This part roofs the battery bay in a toy quadcopter's belly and latches the bay's door. Datum: craft centre, y forward, z up from the belly floor's inside.

- Battery: 26.4 wide, 9 high, y = -29.2 to 19.3, on runners at z = 2.2. It slides in from the rear into a socket whose top, at z = 12.4 near y = 21, must be held down.
- Screw posts with pilots for 1.7 mm screws: (±9.5, 22.4) with tops at z = 12.4, and (±19.5, -24) at z = 16.7.
- Door: outer face at y = -32. Its 2 mm hinge pins lie loose in the belly's edge at y = -30, z = 1.1, out to x = ±14.9; keep them in. Its top edge has a notch 17 wide with its floor at z = 12.3, and the shell leaves you a way out above it up to z = 15.3.
- A circuit board lies at z = 17.5, within y = ±20.5.

A thumb opens the door. 100,000 a year.

The latch must bend at every opening and the rest only holds things in place, so the whole cage is one PP moulding with the latch as part of it.

The roof is 0.9 mm thick with its underside at z = 12.4, so it bears on the front posts and the socket. Two ribs under it come down to 0.3 mm above the battery and keep it in line with the socket. Their rear ends are ramped to guide it in. Six windows save mass.

At the rear, two legs reach down to the belly floor. A notch in each closes over a hinge pin with 0.1 mm of play, so the door needs no bearing parts of its own. Raised ears reach the two higher posts.

The latch is 16 mm wide, 1.6 mm thick and about 10 mm long. Its hook must rise 0.7 mm to clear the door; even with a rigid root that strains it by only 1.5 x 1.6 x 0.7 / 10.1² = 1.6%. A beam across the roof takes its root to the side walls.

CAD program (build123d, mm):

```python
"""Battery cage. Here z = 0 lies 22.7 above the inside of the belly's floor, which is at FLOOR_Z; x and y are from the craft's centre."""

from math import radians, tan
from build123d import *

WALL = 0.9
DRAFT, RIB_DRAFT = 1, 0.6
PLAY = 0.1  # a side, between mouldings
CLEAR_D = 1.9
BELLY_W = 34
BELLY_L = 64
BELLY_Z = -23.6
BELLY_EDGE = 2
FLOOR_Z = BELLY_Z + WALL
BATTERY_W = 26.4
BATTERY_T = 9
RUNNER_X, RUNNER_H, RUNNER_REAR, RUNNER_RAMP_L, RUNNER_RAMP_H = 11, 2.2, -25, 5, 1.3
BATTERY_Z = FLOOR_Z + RUNNER_H
BAY_W = BATTERY_W + 0.6
BAY_HEADROOM = 0.3
ROOF_Z = -10.3
CAGE_FRONT, CAGE_SIDE_FRONT, CAGE_SIDE_H, CAGE_LEG_L, CAGE_EAR_Z, CAGE_EAR_W = 25.2, 16, 3.5, 6, -6, 5.4
CAGE_FRONT_SCREW, CAGE_REAR_SCREW = (9.5, 22.4), (19.5, -24)
HINGE_Y, HINGE_Z = BELLY_EDGE - BELLY_L / 2, BELLY_Z + BELLY_EDGE
HINGE_PIN_D = 2 * (BELLY_EDGE - WALL - PLAY)
DOOR_T = 1.1
LATCH_W = 16
LATCH_T = 1.6
LATCH_ROOT = -22
LATCH_BARB = 0.8
LATCH_BEAM_L = 4.5
LATCH_BEAM_T = 2.2
SLIT = 1
ABOVE = (Align.CENTER, Align.CENTER, Align.MIN)


def both_sides(x, y):
    return [(-x, y), (x, y)]


def posts(points, d, tip, root, draft=DRAFT, mode=Mode.ADD, plane=Plane.XY):
    """Round bosses or holes of diameter d at the height tip, which widen toward root by their draft."""
    height = abs(tip - root)
    radii = (d / 2 + height * tan(radians(draft)), d / 2)
    with Locations(*[plane.location * Pos(x, y, min(tip, root)) for x, y in points]):
        if draft:
            Cone(*(radii if root < tip else radii[::-1]), height, align=ABOVE, mode=mode)
        else:
            Cylinder(d / 2, height, align=ABOVE, mode=mode)


def blocks(points, w, l, root, tip, draft=0, mode=Mode.ADD):
    """Ribs, pads or windows of w by l at the height root, which narrow toward tip by their draft."""
    with BuildSketch(Plane.XY.offset(root)) as roots:
        with Locations(*points):
            Rectangle(w, l)
    extrude(roots.sketch, abs(tip - root), dir=(0, 0, tip - root), taper=draft, mode=mode)


def bars(profile, w, places=(0,), mode=Mode.ADD):
    """Bars, ramps or notches of a polygon given in the YZ plane, w wide about each of those x."""
    for x in places:
        with BuildSketch(Plane.YZ.offset(x)) as section:
            with BuildLine():
                Polyline(profile, close=True)
            make_face()
        extrude(section.sketch, w / 2, both=True, mode=mode)


rear, roof_top, side = DOOR_T + PLAY - BELLY_L / 2, ROOF_Z + WALL, BAY_W / 2 + 0.7
ear_x, ear_y = CAGE_REAR_SCREW
barb, latch_top = -BELLY_L / 2 - PLAY, ROOF_Z + LATCH_T
with BuildPart() as cage:
    blocks([(0, (rear + CAGE_FRONT) / 2)], 2 * side + 1.2, CAGE_FRONT - rear, ROOF_Z, roof_top)
    blocks(both_sides(side, (rear + CAGE_SIDE_FRONT) / 2), 1.2, CAGE_SIDE_FRONT - rear, ROOF_Z, ROOF_Z - CAGE_SIDE_H, RIB_DRAFT)
    blocks(both_sides(side, rear + CAGE_LEG_L / 2), 1.2, CAGE_LEG_L, ROOF_Z, FLOOR_Z + PLAY, RIB_DRAFT)
    blocks(both_sides(RUNNER_X + 0.2, (RUNNER_REAR + CAGE_SIDE_FRONT) / 2), WALL, CAGE_SIDE_FRONT - RUNNER_REAR,
           ROOF_Z, BATTERY_Z + BATTERY_T + BAY_HEADROOM, RIB_DRAFT)  # keep the battery in line with its socket
    bars([(RUNNER_REAR, ROOF_Z), (RUNNER_REAR + RUNNER_RAMP_L, ROOF_Z - RUNNER_RAMP_H), (RUNNER_REAR, ROOF_Z - RUNNER_RAMP_H)], BATTERY_W, mode=Mode.SUBTRACT)
    blocks([(0, LATCH_ROOT + LATCH_BEAM_L / 2)], 2 * side + 1.2, LATCH_BEAM_L, roof_top, ROOF_Z + LATCH_BEAM_T, DRAFT)
    blocks([(0, HINGE_Y)], BELLY_W, HINGE_PIN_D + 2 * PLAY, FLOOR_Z, HINGE_Z + HINGE_PIN_D / 2 + PLAY, mode=Mode.SUBTRACT)  # closes the door's bearings
    with BuildSketch(Plane.XZ.offset(-ear_y)):  # rear ears
        with BuildLine():
            Polyline((side - 0.6, roof_top), (side + 0.6, roof_top), (side + 0.7, CAGE_EAR_Z), (ear_x + CAGE_EAR_W / 2, CAGE_EAR_Z),
                     (ear_x + CAGE_EAR_W / 2, CAGE_EAR_Z + WALL), (side - 0.5, CAGE_EAR_Z + WALL), close=True)
        make_face()
        mirror(about=Plane.YZ)
    extrude(amount=CAGE_EAR_W / 2, both=True)
    with BuildSketch(Plane.XY.offset(ROOF_Z)):
        with Locations((0, 2)):
            with GridLocations(11.5, 11, 2, 3):
                RectangleRounded(9.5, 9, 1.5)
        with Locations(*both_sides((LATCH_W + SLIT) / 2, (rear + LATCH_ROOT) / 2)):
            Rectangle(SLIT, LATCH_ROOT - rear)
    extrude(amount=WALL, mode=Mode.SUBTRACT)
    bars([(LATCH_ROOT + 1, latch_top), (LATCH_ROOT + 1, ROOF_Z), (barb, ROOF_Z), (barb, ROOF_Z - LATCH_BARB), (barb - 0.4, ROOF_Z - LATCH_BARB),
          (barb - 2, ROOF_Z + 0.2), (barb - 2, latch_top)], LATCH_W)  # the latch reaches out over the door
    posts(both_sides(*CAGE_FRONT_SCREW) + both_sides(*CAGE_REAR_SCREW), CLEAR_D, ROOF_Z, CAGE_EAR_Z + WALL, 0, Mode.SUBTRACT)

result = cage.part
```
